A palletizing robot's round base has a window, 140 × 100 mm, in a flat cast pad of 204 × 154 mm. This part closes the window and carries a small circuit board with a backup cell on its inner side. Measured from the window's centre, the pad has four M8 threads at the corners of a 168 × 124 mm rectangle. The 90 × 60 mm board stands on four M3 pillars, 8 mm long, at the corners of an 80 × 50 mm rectangle about the same centre. A plugged lead joins the board to the motor encoders' cables, and the cell keeps the encoders' turn counts while the controller is off. The only load is the board's weight. The hall is dusty, and the cell must be reached for replacement. 60 are needed a year.

The part has to span a window and hold a light board, so a flat plate is enough. I cut it from 3 mm mild steel by laser: at 60 a year that needs no tool, and all eight holes come in the same cut. Paint protects it.

The outline is 196 × 148 mm with 6 mm corners. It overlaps the window by 28 mm at the ends and 24 mm along the sides, and stays 3 to 4 mm inside the pad's edge, so it doesn't overhang the rough casting. Four 9 mm holes take the M8 screws, with 7.5 mm of metal left to the nearest edge. Four 3.4 mm holes take the pillars' screws from outside. The board then comes away with the cover, and once its lead is unplugged the cell can be changed on a bench. The controller must stay on meanwhile, with a stop button pressed, or the encoders lose their turn counts. There is no gasket groove; a flat gasket lies between the plate and the pad. The pad is left as cast, and under a bare plate gaps of a few tenths of a millimetre would let dust in to the board. The gasket is of soft 3 mm closed-cell sponge rubber, 196 × 148 mm with a 140 × 100 mm opening and four 9 mm holes for the M8 screws. It has adhesive on one side and sticks to the plate's inner face, so it comes away with the cover. The screws are tightened until the rubber is pressed to about 1.5 mm, and thread lock keeps them there. Where the casting lies 0.5 mm low, the rubber is still pressed by 1 mm at the screws. It pushes back with about 0.05 N/mm², which bows the plate by some 0.4 mm midway along the 168 mm between them; there about 0.6 mm is left, which still closes the joint. Screws of M8 × 16 then reach 16 − 3 − 1.5 = 11.5 mm into the pad. The model below holds only the plate; the gasket is a piece of its own, cut from sheet.

CAD program (build123d, mm):

```python
"""Battery cover."""

from dataclasses import dataclass
from build123d import *

CLEARANCE = {3: 3.4, 4: 4.5, 6: 6.6, 8: 9, 10: 11, 12: 13.5, 16: 17.5, 20: 22}
SHEET = 3
DRUM_COVER = (196, 148)
DRUM_COVER_PITCH = (168, 124)
BOARD_PITCH = (80, 50)


def corners(pitch):
    return [(x * pitch[0] / 2, y * pitch[1] / 2) for x, y in ((1, 1), (-1, 1), (-1, -1), (1, -1))]


@dataclass
class Cover:
    """A laser-cut cover: its screw holes, further holes (x, y, diameter) and oblong cut-outs (size, x, y)."""

    size: tuple
    screws: list
    screw: int
    holes: list = ()
    windows: list = ()

    def round_holes(self):
        return [*[(x, y, CLEARANCE[self.screw]) for x, y in self.screws], *self.holes]

    def shape(self):
        with BuildPart() as cover:
            with BuildSketch():
                RectangleRounded(*self.size, COVER_CORNER)
                for x, y, d in self.round_holes():
                    with Locations((x, y)):
                        Circle(d / 2, mode=Mode.SUBTRACT)
                for size, x, y in self.windows:
                    with Locations((x, y)):
                        RectangleRounded(*size, WINDOW_CORNER, mode=Mode.SUBTRACT)
            extrude(amount=SHEET)
        return cover.part


COVER_CORNER, WINDOW_CORNER = 6, 2
# A flat gasket of 3 mm sponge rubber, a piece of its own, is stuck to the inner face and seals the cover on the cast pad
BATTERY_COVER = Cover(DRUM_COVER, corners(DRUM_COVER_PITCH), 8, [(x, y, CLEARANCE[3]) for x, y in corners(BOARD_PITCH)])

result = BATTERY_COVER.shape()
```
